A breaker cabinet's removable front has a flush door. Behind the door's latch edge runs this part, which stops the door, catches its latch and takes the front's fixing screws out of sight.
- Datum: the cabinet's middle and the front plate's back; x toward the latch edge, depth inward.
- The opening ends at x = 163.5 and y = ±376.5. The shut door's inner face is at depth 0, out to x = 161.
- The latch case ends at x = 126.8. Its sprung nose reaches x = 135, with its catching face at depth 9.6, and must ride over a smooth corner as the door shuts.
- A channel at depth 7.2 is tapped 10-32 at x = 149, y = ±350 and 195. The screw heads are 12.6 mm wide and 3.4 mm high.
- These three screws share a pull of 36 N.
- The front plate has 5 mm dimples for plug welds at x = 171, y = ±177, ±240 and ±390.
- 4,000 a year.

Screw seat, door stop and latch catch all run along one edge, so one pressed section can provide them. I chose DC01 steel, 1.2 mm thick and 796 mm long, slotted flat and then formed in a die.

The screws sit in a trough 6 mm deep. With the sheet's 1.2 mm, its underside meets the channel at 7.2 mm. The heads end 6 - 3.4 = 2.6 mm below the shut door.

Inward of the trough, the sheet comes back up to a ridge on which the door lands. It then turns down in a leg at x = 131, 9 mm deep. The latch nose hooks 4 mm under that leg, with 0.6 mm of play. The bend's outer radius of 2.4 mm is the smooth corner for the nose.

An outer flange lies flat on the front plate. Its six 6 mm holes drop over the dimples and take the plug welds. The slots are 39 x 7 mm, so the screws needn't line up exactly along the frame; three of the six are spare.

The model, in FreeCAD:

```python
"""Latch frame."""

import FreeCAD as App
import Part
from FreeCAD import Vector
from math import atan2, cos, degrees, dist, radians, sin, tan

SIDES = (-1, 1)
FRAME_T, FRAME_L = 1.2, 796
FRAME_IN, FRAME_OUT, FRAME_LEG = 131, 180, 9
TROUGH_X, TROUGH_D, TROUGH_SLOPE = (142, 158), 6, 60
SLOT_X, SLOT_Y, SLOT = 149, (87, 202, 350), (39, 7)
WELD_X = 171
WELD_Y = 390
WELD_HOLE = 6
SIDE_WELD_Y = (177, WELD_Y)
LATCH_WELD_Y = (240, *SIDE_WELD_Y)


def way(angle):
    return Vector(cos(radians(angle)), 0, sin(radians(angle)))


def strip_section(start, heading, steps, t):
    """Section of a bent strip, whose metal lies left of the path. Steps: (flat, bend to the left, inner radius)."""
    here = Vector(start[0], 0, start[1])
    first = Part.makeLine(here + way(heading + 90) * t, here)
    out, back = [], []
    for flat, bend, radius in steps:
        left, ahead = way(heading + 90), here + way(heading) * flat
        out.append(Part.makeLine(here, ahead))
        back.append(Part.makeLine(ahead + left * t, here + left * t))
        here = ahead
        if bend:
            reach = radius + t if bend > 0 else -radius
            centre = here + left * reach
            rays = [way(heading + 90 + bend * k) for k in (0, 0.5, 1)]
            out.append(Part.Arc(*[centre - ray * reach for ray in rays]).toShape())
            back.append(Part.Arc(*[centre - ray * (reach - t) for ray in rays[::-1]]).toShape())
            heading += bend
            here = centre - way(heading + 90) * reach
    last = Part.makeLine(here, here + way(heading + 90) * t)
    return Part.Face(Part.Wire([first, *out, last, *back[::-1]]))


def folded(corners, t):
    """Section of a sheet folded at these corners, to an inner radius of one thickness; its metal lies to their left."""
    legs = list(zip(corners, corners[1:]))
    headings = [degrees(atan2(b[1] - a[1], b[0] - a[0])) for a, b in legs]
    bends = [(b - a + 180) % 360 - 180 for a, b in zip(headings, headings[1:])] + [0]
    setbacks = [0] + [(2 * t if bend > 0 else t) * tan(radians(abs(bend) / 2)) for bend in bends]
    steps = [(dist(*leg) - setbacks[k] - setbacks[k + 1], bends[k], t) for k, leg in enumerate(legs)]
    return strip_section(corners[0], headings[0], steps, t)


def frame_section():
    """Weld flange, trough, the ridge that the door shuts on, and the leg that the latch hooks under.

    x = 0 is the slots' line, and x runs away from the latch edge; z = 0 is the front plate's back, and depth is -z."""
    run = TROUGH_D / tan(radians(TROUGH_SLOPE))
    path = [(FRAME_IN, -FRAME_LEG), (FRAME_IN, 0), (TROUGH_X[0] - run, 0), (TROUGH_X[0], -TROUGH_D),
            (TROUGH_X[1], -TROUGH_D), (TROUGH_X[1] + run, 0), (FRAME_OUT, 0)]
    return folded([(SLOT_X - x, z) for x, z in path], FRAME_T)


def slot(y):
    """Cutter for a slot along y, through the floor of the trough."""
    length, width = SLOT
    r, h, z = width / 2, (length - width) / 2, -TROUGH_D
    outline = Part.Wire([
        Part.makeLine(Vector(r, y - h, z), Vector(r, y + h, z)),
        Part.Arc(Vector(r, y + h, z), Vector(0, y + h + r, z), Vector(-r, y + h, z)).toShape(),
        Part.makeLine(Vector(-r, y + h, z), Vector(-r, y - h, z)),
        Part.Arc(Vector(-r, y - h, z), Vector(0, y - h - r, z), Vector(r, y - h, z)).toShape(),
    ])
    return Part.Face(outline).extrude(Vector(0, 0, -FRAME_T))


def frame_side(weld_ys):
    section = frame_section().translated(Vector(0, -FRAME_L / 2, 0))
    frame = section.extrude(Vector(0, FRAME_L, 0))
    slots = [slot(side * y) for side in SIDES for y in SLOT_Y]
    holes = [Part.makeCylinder(WELD_HOLE / 2, FRAME_T, Vector(SLOT_X - WELD_X, side * y, -FRAME_T))
             for side in SIDES for y in weld_ys]
    return frame.cut(slots + holes)


result = frame_side(LATCH_WELD_Y)
Part.show(result)
```
